We need a rear cover for the encoder of an industrial motor. It keeps out dust and water to IP67 and carries the signal receptacle. The air inside may reach 90 °C.

Datum: joint face z = 0, rear negative, shaft axis at the centre, receptacle at 90°.

- Encoder base: octagonal face 85 mm across. Its spigot is 71.86 mm in diameter and 4.6 long, with 1.5 mm O-ring cord in a groove of 69.6 mm floor diameter.
- The base has M3 threads at radius 45, at 35, 125, 215 and 305°. On its face stand M4 screw heads, 7 mm wide and 4 high, at radius 46, at 50, 140, 230 and 320°.
- Inside: a 62 mm board with parts to z = -21.5, and a folded harness to z = -27.2.
- Receptacle: 23 mm square flange on a gasket, seat 42 mm above the axis, centre at z = -17.7, four 2.9 mm holes on an 18 mm square, body 11 mm in diameter.

Overall depth may be 35 mm. Quantity: 12,000 a year.

A moulded cup in PBT-GF30 suits the heat and the quantity, and gives the receptacle's seat and holes without machining. A slide forms them; the rest draws along the shaft axis.

The cover is 30.7 mm deep with a 2.4 mm end wall, so its floor lies at z = -28.3, behind the harness. The side wall is 2.6 to 2.8 mm.

The O-ring seals on a 72 mm bore. This stretch has no draft down to z = -4.2, because taper would change the squeeze. The gap of 1.2 mm squeezes the cord by a fifth, and the bore is held to JS12 to keep it there.

The 4.5 mm flange has open notches, nearly 8 mm wide at the joint, round the M4 heads. The cover can thus come off while the encoder stays bolted down.

The receptacle sits on a flat boss about 24 mm wide. Thread-forming screws bite in blind pilot holes 6.2 mm deep, so no screw opens a leak. Pockets between the holes and in the rim thin the boss.

CAD program (build123d, mm):

```python
"""Encoder cover."""

import math
from build123d import *

FLANGE_L, FRAME_L, BRACKET_L, HOUSING_L, PAD_L, BASE_L, COVER_L = 17.5, 79.5, 27, 29.5, 5.3, 7.5, 30.7
FRAME_AT = -FLANGE_L
BRACKET_AT = FRAME_AT - FRAME_L
HOUSING_AT = BRACKET_AT - BRACKET_L
BASE_AT = HOUSING_AT - HOUSING_L - PAD_L
COVER_AT = BASE_AT - BASE_L
DRAFT = 1
CORE_DRAFT = 2
LEAD_IN = 0.5
CLEAR = {2.5: 2.9, 3: 3.4, 4: 4.5, 5: 5.5}
SPIGOT_L = 4.6
CM_HOLES = 18
CM_SEAT = 12.5
OCTAGON, OCTAGON_CUT = 85, 14.7
BASE_SCREW_R, BASE_SCREW_ANGLES = 46, (50, 140, 230, 320)
COVER_D, COVER_FLANGE_T, COVER_SCREW_R, COVER_SCREW_ANGLES, COVER_NOTCH_W = 77.6, 4.5, 45, (35, 125, 215, 305), 8.4
ENCODER_PLUG_AT, ENCODER_PLUG_TOP, ENCODER_BOSS_W, COVER_BLEND = -184, 42, 24, 2.5
CORING_AT, CORING, CORING_DEPTH = (8.7, 30.2), 3.7, 4
COVER_BORE, COVER_END_T, PILOT_HOLE, PILOT_DEPTH = 72, 2.4, 2.1, 6.2
SEAT_POCKET, RIM_POCKET, CORING_WALL = (1.8, 8, 3.5), (21, 2.4, 5), 1.7


def slope(length, angle):
    return abs(length) * math.tan(math.radians(angle))


def around(radius, angles, z=0):
    """Places on a circle, each with its x pointing outward."""
    return [Rot(0, 0, a) * Pos(radius, 0, z) for a in angles]


def square(pitch, x=0, y=0):
    return [(x + i * pitch / 2, y + j * pitch / 2) for i, j in ((1, 1), (-1, 1), (-1, -1), (1, -1))]


def on_top(x, y, z):
    """A place on an upward face of a housing, with its z pointing out of it."""
    return Location(Plane((x, y, z), x_dir=(0, 0, 1), z_dir=(0, 1, 0)))


def outline(points, plane=Plane.XY):
    """A closed figure through (x, y) or (x, y, corner radius)."""
    with BuildSketch() as figure:
        Polygon(*[p[:2] for p in points], align=None)
        for x, y, radius in (p for p in points if len(p) == 3):
            fillet(figure.vertices().sort_by_distance((x, y, 0))[0], radius)
    face = figure.sketch.face()
    return plane * (face if face.normal_at().Z > 0 else -face)


def section(points):
    return outline(points, Plane.XZ)


def octagon(z=0.0):
    a, b = OCTAGON / 2, OCTAGON / 2 - OCTAGON_CUT
    return outline([(x, y, 1.5) for x, y in ((a, b), (b, a), (-b, a), (-a, b), (-a, -b), (-b, -a), (b, -a), (a, -b))], Plane.XY.offset(z))


def notch(width, length, z):
    """A round-ended notch about the origin that opens toward +x."""
    with BuildSketch(Plane.XY.offset(z)) as shape:
        with Locations((length / 2, 0)):
            SlotCenterToCenter(length, width)
    return shape.sketch.face()


def drafted(face, amount, angle, way=(0, 0, 1)):
    """A face drawn out along way, or against it, narrowing by that angle."""
    way = Vector(way) * math.copysign(1, amount)
    return Solid.extrude_taper(face if face.normal_at().dot(way) > 0 else -face, way * abs(amount), angle)


def oblong(width, height, corner, place):
    with BuildSketch() as shape:
        RectangleRounded(width, height, corner)
    return place * shape.sketch.face()


def post(diameter, root, end, angle=CORE_DRAFT):
    """A drafted round boss or core pin, with that diameter at its end."""
    with BuildPart() as cone:
        revolve(section([(0, root), (diameter / 2 + slope(end - root, angle), root), (diameter / 2, end), (0, end)]), Axis.Z)
    return cone.part


ENCODER_PLUG_PLACE = (0, ENCODER_PLUG_TOP, ENCODER_PLUG_AT - COVER_AT)


def cover_room():
    """The inside of the encoder cover, and a pocket in its rim"""
    floor = COVER_END_T - COVER_L
    with BuildPart() as room:
        revolve(section([(0, 0), (COVER_BORE / 2 + LEAD_IN, 0), (COVER_BORE / 2, -LEAD_IN), (COVER_BORE / 2, -SPIGOT_L + 0.4), (COVER_BORE / 2 - slope(floor, 0.7), floor, 1), (0, floor)]), Axis.Z)
        for side in (-1, 1):
            add(drafted(oblong(CORING + 2 * CORING_WALL, 14, 1.2, Pos(side * CORING_AT[0], CORING_AT[1] - CORING / 2 - CORING_WALL + 7, floor)), CORING_DEPTH + CORING_WALL - COVER_END_T, DRAFT), mode=Mode.SUBTRACT)
        add(drafted(oblong(*RIM_POCKET[:2], 1, Pos(0, ENCODER_PLUG_TOP - 2.8)), -RIM_POCKET[2], DRAFT))
    return room.part


def cover_pins():
    """The receptacle's hole, the pilot holes of its screws, and pockets between them under the gasket"""
    seat = on_top(*ENCODER_PLUG_PLACE)
    pockets = [seat * p * drafted(oblong(*SEAT_POCKET[:2], 0.8, Pos()), -SEAT_POCKET[2], DRAFT) for p in around(CM_HOLES / 2 + 0.2, range(0, 360, 90))]
    return [*pockets, seat * drafted(oblong(CM_SEAT + 0.5, CM_SEAT + 0.5, 5, Pos()), -8, DRAFT), *[seat * Pos(*p) * post(PILOT_HOLE - 0.1, 0, -PILOT_DEPTH, DRAFT) for p in square(CM_HOLES)]]


with BuildSketch() as plan:
    Circle(COVER_D / 2)
    Rectangle(ENCODER_BOSS_W + 0.8, ENCODER_PLUG_TOP + 2 * COVER_BLEND + 1, align=(Align.CENTER, Align.MIN))
    fillet([v for v in plan.vertices() if v.Y > COVER_D / 4], COVER_BLEND + 1)
with BuildPart() as cover:
    add(drafted(plan.sketch.face(), -COVER_L, DRAFT))
    fillet(cover.faces().sort_by(Axis.Z)[0].edges(), COVER_BLEND)
    split(bisect_by=Plane.XZ.offset(-ENCODER_PLUG_TOP))
    add(drafted(octagon(), -COVER_FLANGE_T, DRAFT))
    add([cover_room(), *cover_pins()], mode=Mode.SUBTRACT)
    for side in (-1, 1):
        add(drafted(oblong(CORING, CORING, 0.3, Pos(side * CORING_AT[0], CORING_AT[1], -COVER_L)), CORING_DEPTH, DRAFT), mode=Mode.SUBTRACT)
    with Locations(*around(BASE_SCREW_R, BASE_SCREW_ANGLES)):
        add(drafted(notch(COVER_NOTCH_W, 10, -COVER_FLANGE_T), COVER_FLANGE_T, 3), mode=Mode.SUBTRACT)
    with Locations(*around(COVER_SCREW_R, COVER_SCREW_ANGLES)):
        add(post(CLEAR[3], -COVER_FLANGE_T, 0, DRAFT), mode=Mode.SUBTRACT)

result = cover.part
```
